Design the piece on which a prosthetic hand turns in its socket. z = 0 is the front face of the front bearing; +z points to the fingers, +x to the back of the hand.

- Two plain bearings, bore 15 mm, chamfered 1 mm at their outer ends, the rear one ending at z = -53. Behind it sit a spring washer, 0.6 mm fitted, and a DIN 6799 clip, size 12.
- A radial lock screw at z = -43.5, -97° from +x, with a point 2.5 mm across and 1.6 mm long that tapers to 1.1 mm over its last 0.7 mm, must hold every 30° over 180°.
- Two 3 mm sprung balls at 16.5 mm radius, at 281° and 341°, click at the same steps.
- A 3 mm stop pin at 16 mm radius and 131° runs in a slot of the socket.
- The hand's chassis lies against x = -14 with two M3 screws at z = 9, y = -4 and 7. A cover takes two M2 screws at z = 14, x = -10.5, y = -8 and -13.5.
- Plugs 9.3 mm across must pass through.

The load is 300 N toward the fingers, 35 mm to the palm side. 300 a year.

A long spigot with a flange and a block for the chassis comes from one bar of 6061-T6: turned first, then milled, drilled in a jig and anodised.

The spigot is 14.9 mm across, and its 10 mm bore passes the plugs. At the clip groove 1 mm of wall is left; 300 N on 34.6 mm² is 9 MPa. The 10.5 Nm of bending gives about 41 MPa in the plain tube. The block covers only one side of it, though, so stress peaks where spigot meets flange. I round that corner by 1 mm and make the block 11 mm thick, so that it stands on the tube's wall. The estimate there is about 225 MPa, which needs a test.

The flange is 40 mm across and 3 mm thick. It has nine 2.2 mm holes for the balls, which serve both of them over the whole 180°. Seven dimples, 2.6 mm wide, take the lock's point.

The part in FreeCAD (millimetres):

```python
"""Wrist base."""

import math
import FreeCAD as App
import Part
from FreeCAD import Vector

KNUCKLE_X = -9
WRIST_RANGE = 90  # each way
BLIND_THREAD = 4.5
FOOT_UNDER = -5
WELL_SCREWS = ((-10.5, -8), (-10.5, -13.5))
CHASSIS_X = KNUCKLE_X + FOOT_UNDER
CHASSIS_SCREWS = ((-4, 9), (7, 9))
FLANGE_D, FLANGE_T = 40, 3
BLOCK_TOP, BLOCK_T, BLOCK_THREAD, BLOCK_DRILLED = 14, 11, 6.5, 8
SPIGOT_ROUND = 1  # under the flange; the bushes are chamfered for it
SPIGOT_D, SPIGOT_PLAY, SPIGOT_BORE = 15, 0.1, 10  # the bushes close in by 0.06 when they are pressed; a JST XHP-2 plug, 9.3 over its corners, passes the bore
WRIST_BUSH_FLANGE = 1
RING_END = -52
WAVE_GAP = 0.6
WRIST_CLIP_GROOVE_D = 12
WRIST_CLIP_T = 1.3
WAVE_Z = RING_END - WRIST_BUSH_FLANGE - WAVE_GAP
SPIGOT_END = WAVE_Z - WRIST_CLIP_T - 2
STOP_R = 16
STOP_ANGLE = 131
STOP_D = 3
STOP_TIGHT = 0.03
KNOB_ANGLE = -97
KNOB_Z = -43.5
DIMPLE_D = 2.6
DIMPLE_DEPTH = 1.2
WRIST_STEP = 30
DETENT_R, DETENT_ANGLES, DETENT_HOLE = 16.5, (STOP_ANGLE + 180 - WRIST_STEP, STOP_ANGLE + 180 + WRIST_STEP), 2.2


def sin(a):
    return math.sin(math.radians(a))


def cos(a):
    return math.cos(math.radians(a))


def turn(a):
    """A turn by a about z."""
    return App.Placement(Vector(0, 0, 0), App.Rotation(Vector(0, 0, 1), a))


TO_PALM, TO_BACK = App.Rotation(Vector(0, 1, 0), -90), App.Rotation(Vector(0, 1, 0), 90)  # toward -x, +x
STOP = Vector(STOP_R * cos(STOP_ANGLE), STOP_R * sin(STOP_ANGLE), 0)
KNOB = turn(KNOB_ANGLE) * App.Placement(Vector(0, 0, KNOB_Z), TO_BACK)
DIMPLES = [turn(a) * KNOB * App.Placement(Vector(0, 0, (SPIGOT_D - SPIGOT_PLAY) / 2), App.Rotation())
           for a in range(-WRIST_RANGE, WRIST_RANGE + 1, WRIST_STEP)]
DETENTS = [Vector(DETENT_R * cos(a), DETENT_R * sin(a), 0)
           for a in range(DETENT_ANGLES[0] - WRIST_RANGE, DETENT_ANGLES[1] + WRIST_RANGE + 1, WRIST_STEP)]


def lathed(*corners):
    """An anticlockwise outline of (radius, z) turned about z."""
    points = [Vector(r, 0, z) for r, z in corners]
    face = Part.Face(Part.makePolygon(points + points[:1]))
    return face.revolve(Vector(0, 0, 0), Vector(0, 0, 1), 360)


def blind_m2(depth):
    """A tapped hole that goes down from z = 0, drilled three pitches deeper than its thread."""
    return lathed((0, -depth - 1.5), (0.8, -depth - 1.2), (0.8, -depth), (1, -depth), (1, 0), (0, 0))


def spigot_line():
    """Radius and z along the wrist base, from the spigot's end to the top of its block."""
    r, groove = (SPIGOT_D - SPIGOT_PLAY) / 2, WAVE_Z - WRIST_CLIP_T
    return ((r - 0.8, SPIGOT_END), (r, SPIGOT_END + 0.8), (r, groove), (WRIST_CLIP_GROOVE_D / 2, groove), (WRIST_CLIP_GROOVE_D / 2, WAVE_Z + 0.05),
            (r, WAVE_Z + 0.05), (r, 0), (FLANGE_D / 2, 0), (FLANGE_D / 2, BLOCK_TOP))


base = lathed((SPIGOT_BORE / 2, SPIGOT_END), *spigot_line(), (SPIGOT_BORE / 2, BLOCK_TOP))
under_flange = [e for e in base.Edges if isinstance(e.Curve, Part.Circle)
                and abs(e.Curve.Center.z) < 1e-6
                and abs(e.Curve.Radius - (SPIGOT_D - SPIGOT_PLAY) / 2) < 1e-6]
base = base.makeFillet(SPIGOT_ROUND, under_flange)

# the block that the chassis is screwed to stays
base = base.cut(Part.makeBox(30, 50, 20, Vector(CHASSIS_X - 30, -25, FLANGE_T)))
base = base.cut(Part.makeBox(30, 50, 20, Vector(CHASSIS_X + BLOCK_T, -25, FLANGE_T)))

holes = []
chassis_hole = lathed((0, -BLOCK_DRILLED - 0.75), (1.25, -BLOCK_DRILLED), (1.25, -BLOCK_THREAD), (1.5, -BLOCK_THREAD), (1.5, 0), (0, 0))  # blind M3
for y, z in CHASSIS_SCREWS:
    holes.append(chassis_hole.transformed(App.Placement(Vector(CHASSIS_X, y, z), TO_PALM).toMatrix()))
for x, y in WELL_SCREWS:
    holes.append(blind_m2(BLIND_THREAD).translated(Vector(x, y, BLOCK_TOP)))
holes.append(Part.makeCylinder((STOP_D - STOP_TIGHT) / 2, BLOCK_TOP, STOP))
dimple = lathed((0, -DIMPLE_DEPTH - 0.3 * DIMPLE_D), (DIMPLE_D / 2, -DIMPLE_DEPTH), (DIMPLE_D / 2, 1), (0, 1))
for place in DIMPLES:
    holes.append(dimple.transformed(place.toMatrix()))
for point in DETENTS:
    holes.append(Part.makeCylinder(DETENT_HOLE / 2, BLOCK_TOP, point))

result = base.cut(holes)
Part.show(result)
```
